We need a mount for a 50 W servo motor in a robot's forearm that also lets the fitter tension its belt. The motor is 40 mm square, with a 30 mm pilot 2.5 mm high and four M3 threads on a 46 mm circle, at 45° to its sides. Its body hangs through a window in the casting, with its front face level with the milled seat round that window.

With the motor's axis as datum, the seat is 73 × 44 mm and the window in its middle 46 × 43 mm, both with the long side along x. The seat has M3 threads at (-28, 0), (28, -12) and (28, 12). The belt leaves toward -x, 5° upward, and its lower edge runs 7.9 mm above the seat. The pulley's flange, 21 mm across, starts at 6.4 mm. The motor gives 0.16 N m through a pulley of 9.55 mm pitch radius and needs 3 mm of adjustment. Build rate: 1,000 a year.

The belt's working pull is only 0.16 / 0.00955 = 17 N. The plate carries both runs with their pretension, though, so we allow 100 N, which covers starts too. The middle of the 6 mm belt runs 10.9 mm above the seat, 9.4 mm from the middle of a 3 mm plate, which makes 940 N mm. The plate rests on its two ends and bridges the 46 mm window. Even if only the 11.8 mm of width left beside the pilot's hole carried the load, the motor would tilt by 940 × 46 / (12 × 70,000 × 26.6) = 0.002 rad, or 0.1°, so a flat plate is stiff enough. It is laser cut from 3 mm aluminium 5052-H32, 68 × 42 mm, which leaves room to slide in the 73 mm seat.

The motor hangs from the plate by its four screws, centred by a 30.2 mm hole. At 3 mm the plate is just thicker than the 2.5 mm pilot, so the pilot doesn't stand up toward the pulley.

Three slots, 3.4 mm wide with 3 mm of travel, take the screws into the casting. They run along x. The belt pulls 5° off that line, which loses less than 1 % of the tensioning force. One screw lies between the belt's two runs. With a 0.5 mm washer and a 3 mm cap head it reaches 6.5 mm above the seat, 1.4 mm lower than the belt's edge. All screws are reached from the pulley's side.

CAD program (OpenSCAD, mm):

```openscad
// J5 motor plate.

$fn = 96;

CLEAR_3 = 3.4;
MOTOR_PILOT = 30;
MOTOR_PCD = 46;
SLOT_TRAVEL = 3;
PLATE_40 = [68, 42, 3];
PLATE_40_SCREWS = [[-28, 0], [28, -12], [28, 12]];

module ring(pcd, count, start = 0) {
    for (k = [0 : count - 1])
        rotate(start + 360 * k / count)
            translate([pcd / 2, 0])
                children();
}

module rounded(width, height, radius) {
    offset(r = radius)
        square([width - 2 * radius, height - 2 * radius], center = true);
}

module motor_cutout() {
    circle(d = MOTOR_PILOT + 0.2);
    ring(MOTOR_PCD, 4, 45)
        circle(d = CLEAR_3);
}

module slot(travel, width) {
    hull()
        for (x = [-travel / 2, travel / 2])
            translate([x, 0])
                circle(d = width);
}

linear_extrude(height = PLATE_40[2])
    difference() {
        rounded(PLATE_40[0], PLATE_40[1], 5);
        motor_cutout();
        for (place = PLATE_40_SCREWS)
            translate(place)
                slot(SLOT_TRAVEL, CLEAR_3);
    }
```
